The ends of a robot hand's four fingers and thumb need a soft cover, the same for all five. With x from the cover's open rear toward the tip and z 0 at the gripping face, it is bonded over a nylon core 19 mm long. The core is 12.4 mm wide and 10.2 mm deep at the rear, and 10 by 5.6 mm at x 17. Its gripping side lies at z -1.3.

A thin heated pad, 21 mm across and centred at x 8.3, is glued on the gripping side. It is formed to a 5 mm flat with 5 mm corner radii. The pad's tail folds round the end with its inner face at x 22. The cover presses on objects with up to 15 N and sees 50 °C. We need 250 a year.

The cover has to give under the pad and stay bonded at 50 °C, so I use nitrile rubber. Five equal covers for each hand justify a simple two-part press mould, with the core's shape as the mould's plug.

The wall is 1.3 mm round the core, which makes the cover 15 mm wide and 12.8 mm deep at the rear. The width is exactly the pad's flat and its two corners. That section stays constant on the gripping side under most of the pad, so the foil bends in one direction only. Farther forward the cover tapers to a rounded end at x 21.7, inside the fold of the pad's tail, with 2.7 mm of rubber ahead of the core.

The outside is smooth. Grooves round the front half, even 0.3 mm deep, would also cross the gripping side under the pad, from x 11 to the pad's front edge at x 18.8. Over that third of the pad a thin layer of glue would hold on the crests only, so the pad could lift there. Nothing in the brief needs grooves, and without them the wall keeps its full 1.3 mm.

The taper leaves one weak spot. The pad keeps its formed corners where the cover narrows, so forward of x 10 its side edges stand off the rubber, by up to 0.6 mm near x 17. A thin layer of glue can't bridge that, so the gap must be filled with a flexible, gap-filling glue that holds at 50 °C.

The part in FreeCAD (millimetres):

```python
"""Tip cover."""

import math
import FreeCAD as App
import Part
from FreeCAD import Vector

TIP_R = 5
TIP_WALL = 1.3
TIP_ROWS = [(0, 15, 12.8, 0), (3, 15, 12.4, 0), (10, 15, 10.3, 0), (14, 14.2, 9.1, 0), (17, 12.6, 8.2, 0), (19.5, 10.2, 7.4, 0), (21, 7.6, 6.6, 0.6), (21.7, 5, 5.4, 1.8)]
TAPER_STEPS, CORE_L = (11, 12, 0.8), 19  # short steps follow the taper's curve: x of the first, their count and length


def section(x, width, back, top, top_r, back_r):
    """A digit's rounded cross-section at x."""
    fit = min(1, (top - back - 0.2) / (top_r + back_r), (width - 0.4) / 2 / max(top_r, back_r))
    half, top_r, back_r = width / 2, top_r * fit, back_r * fit
    # each corner's arc: centre y and z, radius, start angle
    corners = [(half - back_r, back + back_r, back_r, -90), (half - top_r, top - top_r, top_r, 0),
               (top_r - half, top - top_r, top_r, 90), (back_r - half, back + back_r, back_r, 180)]
    arcs = [[Vector(x, y + r * math.cos(math.radians(start + turn)), z + r * math.sin(math.radians(start + turn)))
             for turn in (0, 45, 90)] for y, z, r, start in corners]
    edges = []
    for arc, following in zip(arcs, arcs[1:] + arcs[:1]):
        edges.append(Part.Arc(*arc).toShape())
        edges.append(Part.LineSegment(arc[2], following[0]).toShape())
    return Part.Wire(edges)


def between(rows, x):
    """The row at x, on smooth curves that pass through the given rows without overshoot."""
    rates = [[(v - u) / (b[0] - a[0]) for u, v in zip(a, b)] for a, b in zip(rows, rows[1:])]
    slopes = [rates[0], *([2 * p * q / (p + q) if p * q > 0 else 0 for p, q in zip(a, b)] for a, b in zip(rates, rates[1:])), rates[-1]]
    k = min(max(sum(r[0] <= x for r in rows) - 1, 0), len(rows) - 2)
    h = rows[k + 1][0] - rows[k][0]
    t = (x - rows[k][0]) / h
    return [(1 + 2 * t) * (1 - t) ** 2 * a + t * (1 - t) ** 2 * h * p + t * t * (3 - 2 * t) * b + t * t * (t - 1) * h * q
            for a, b, p, q in zip(rows[k], rows[k + 1], slopes[k], slopes[k + 1])]


def tip_section(x, inset=0):
    _, width, depth, drop = between(TIP_ROWS, x)
    top_r = min(TIP_R, (depth - drop) * 0.55, width / 2 - 0.3)
    back_r = min(depth - drop - top_r - 0.3, 4.5, width / 2 - 0.3)
    return section(x, width - 2 * inset, inset - depth, -drop - inset, top_r - inset, back_r - inset)


def core_sections():
    return [tip_section(x, TIP_WALL) for x in [row[0] for row in TIP_ROWS if row[0] < CORE_L] + [CORE_L]]


def tip_body():
    """The outside, smooth under the pad; glue fills the gap where the taper leaves the pad's side edges."""
    first, count, step = TAPER_STEPS
    taper = [first + k * step for k in range(count + 1)]
    stations = [r[0] for r in TIP_ROWS if r[0] < first] + taper + [r[0] for r in TIP_ROWS if r[0] > taper[-1]]
    return Part.makeLoft([tip_section(x) for x in stations], True, True)


cover = tip_body().cut(Part.makeLoft(core_sections(), True, True)).removeSplitter()

result = cover
Part.show(result)
```
